A small sensor tells the controller of an inflated arm how each length of the arm lies. This part holds it on the skin.

- The sensor measures 12 mm across the tube, 24 mm along it and 6 mm high, and weighs 3 g. Its upright and upper edges are rounded by 2 mm.
- A 3.5 mm cable leaves it at each end, in the middle.
- The skin is woven UHMWPE with an outer radius of 75 mm. Glue doesn't hold on it, but it can be stitched.
- The sensor must not turn or creep, or its angle reading drifts.
- The arm brushes against pipes, so nothing hard or sharp may be added.
- 100 a year.

Since glue is out, the sensor is held by something sewn. A tunnel of 0.5 mm webbing goes over it, with a flange 5 mm wide along each side for the stitches. It is soft and adds only its own thickness to the height.

A loose tunnel would let the sensor turn. This one is 11.8 mm wide and 5.9 mm high inside, slightly less than the sensor, so the webbing grips it once sewn down. The upper corners have the sensor's own 2 mm radius, so the cloth lies on it all round.

The tunnel is 20 mm long. It covers the straight part of the sensor and leaves 2 mm free at each end, where the edges round off and the cables leave.

The flanges are set slightly low, because the skin curves away under them. The webbing is cut and creased, with no tool made for it.

CAD program (build123d, mm):

```python
"""Sensor pocket."""

from build123d import *

CLOTH = 0.5
SQUEEZE = 0.1  # of a ply that grips
SENSOR, SENSOR_ROUND = (12, 24, 6), 2
HEM_W, HEM_BEND = 5, 0.5  # flat width of each sewn flange, and inner radius of the bend that leads to it
POCKET = dict(width=SENSOR[0] - 2 * SQUEEZE, top=SENSOR[2] - SQUEEZE, corner=SENSOR_ROUND, sink=0.35, length=SENSOR[1] - 2 * SENSOR_ROUND)


def tunnel(width, top, corner, sink, length):
    """Webbing sewn down along both edges."""
    mid, foot = CLOTH / 2, HEM_BEND + CLOTH / 2
    x, z = width / 2 + mid, mid - sink
    with BuildPart() as part:
        with BuildSketch(Plane.XZ):
            with BuildLine():
                Line((x + foot + HEM_W, z), (x + foot, z))
                CenterArc((x + foot, z + foot), foot, 180, 90)
                Line((x, z + foot), (x, top - corner))
                CenterArc((width / 2 - corner, top - corner), corner + mid, 0, 90)
                if corner < width / 2:
                    Line((width / 2 - corner, top + mid), (0, top + mid))
            trace(line_width=CLOTH)
            mirror(about=Plane.YZ)
        extrude(amount=length / 2, both=True)
    return part.part


result = tunnel(**POCKET)
```
